This is the wearing part of a pool cleaner's brush: it scrubs tile and liner at 50 to 160 rpm, and the owner must change it by hand while the core stays in the machine. The core is a tube 49 mm across between end discs 110 mm apart, with a lengthwise slot 5.6 wide and 90.6 long, centred, through a wall 2.1 to 2.6 thick; the floor lies 39.5 to 40.5 mm from the axis and the housing comes no nearer than 43.8. It may press on the floor with about 2 N at most, since the tracks need the rest of the weight, and we use 120,000 a year in chlorinated water.

To come off without taking the core out, the sleeve is open along one seam. Each edge of the seam has a hem, 90 mm long, that dips into the core's slot and hooks 1.2 mm under its wall. The tube is moulded 48 mm in bore for a 49 mm core, so it grips.

Sixteen rows of fins reach 43 mm radius, 2.5 to 3.5 mm past the floor, so they bend and wipe. Each row is slit into six flaps of 17.4 mm that follow uneven tile. The fins are 1.2 mm thick at the root and 0.9 at the tip. In TPU of 70 Shore A (about 5 MPa) a row buckles at roughly 2.47 × 5 × 10 / 16² = 0.5 N. About two rows touch at once, so a sleeve presses with about 1 N.

Eight slides mould the fins and draw off outward. They part along every second row, so each has one row in line with its draw and half a row at either edge, and comes free. Four slides would be cheaper, but two rows in each would lean 22.5° to its draw and overhang by 16 × sin 22.5° = 6 mm, and the steel would drag these thin fins out bent.

CAD program (build123d, mm):

```python
"""Brush sleeve. TPU of 70 Shore A: the fins of the machine's four sleeves together fold under about 4 N, and leave the rest of the down force to the tracks.

It is open along one seam, wraps round its core and hooks into the core's slot, so that it is changed without tools."""

import math
from build123d import *

brush_length = 115
disc_thick = 2.5
core_r, sleeve_r, fin_r, fin_rows, fin_flaps = 24.5, 27, 43, 16, 6
sleeve_grip = 0.5
seam_gap, seam_slot, seam_length, seam_barb = 1, 5.6, 90, 1.2
seam_turn = 180 / fin_rows  # the seam lies between two rows of fins
SIDES = (-1, 1)  # right, left


def outline(*corners):
    """A face from corners (x, y) or (x, y, radius)."""
    points, stretches = [Vector(*c[:2]) for c in corners], []
    for k, (corner, p) in enumerate(zip(corners, points)):
        a, b = (points[k - 1] - p).normalized(), (points[(k + 1) % len(points)] - p).normalized()
        r, half = corner[2] if len(corner) > 2 else 0, math.radians(a.get_angle(b)) / 2
        back = r / math.tan(half)
        stretches.append((p + a * back, p + (a + b).normalized() * (r / math.sin(half) - r), p + b * back) if r else (p,))
    edges = [Edge.make_three_point_arc(*s) for s in stretches if len(s) > 1]
    edges += [Edge.make_line(s[-1], t[0]) for s, t in zip(stretches, stretches[1:] + stretches[:1]) if (s[-1] - t[0]).length > 1e-6]
    return facing_up(Face(Wire(edges)))


def facing_up(face):
    return face if face.normal_at().Z > 0 else -face


def prism(face, z0, z1, angle=0):
    """The face drawn from z0 to z1, narrowing on its way by the draft angle."""
    rise = (0, 0, abs(z1 - z0))
    solid = Solid.extrude_taper(face, rise, angle) if angle else Solid.extrude(face, rise)
    return (solid if (z1 > z0) == (max(v.Z for v in solid.vertices()) > 1e-3) else solid.mirror(Plane.XY)).moved(Location((0, 0, z0)))


def around(solid, count, start=0):
    return [solid.rotate(Axis.Z, start + 360 * k / count) for k in range(count)]


length = brush_length - 2 * disc_thick - 0.4
flap = (length - (fin_flaps - 1)) / fin_flaps
fin = outline((sleeve_r - 0.5, -0.6), (fin_r, -0.45), (fin_r, 0.45), (sleeve_r - 0.5, 0.6))
edge, side, catch = seam_gap / 2, seam_slot / 2, core_r - 2.9
hem = [(core_r + 1, edge), (core_r + 1, side), (catch, side), (catch, side + seam_barb), (catch - 0.6, side + seam_barb), (catch - 2.4, edge + 1.2), (catch - 2.4, edge)]
with BuildPart() as sleeve:
    with BuildSketch():
        Circle(sleeve_r)
        Circle(core_r - sleeve_grip, mode=Mode.SUBTRACT)
        with Locations((sleeve_r, 0)):
            Rectangle(10, seam_gap, mode=Mode.SUBTRACT)
    extrude(amount=length)
    add([prism(outline(*((x, s * y) for x, y in hem)), (length - seam_length) / 2, (length + seam_length) / 2) for s in SIDES])
    add([f for k in range(fin_flaps) for f in around(prism(fin, k * (flap + 1), k * (flap + 1) + flap), fin_rows, seam_turn)])

result = sleeve.part
```
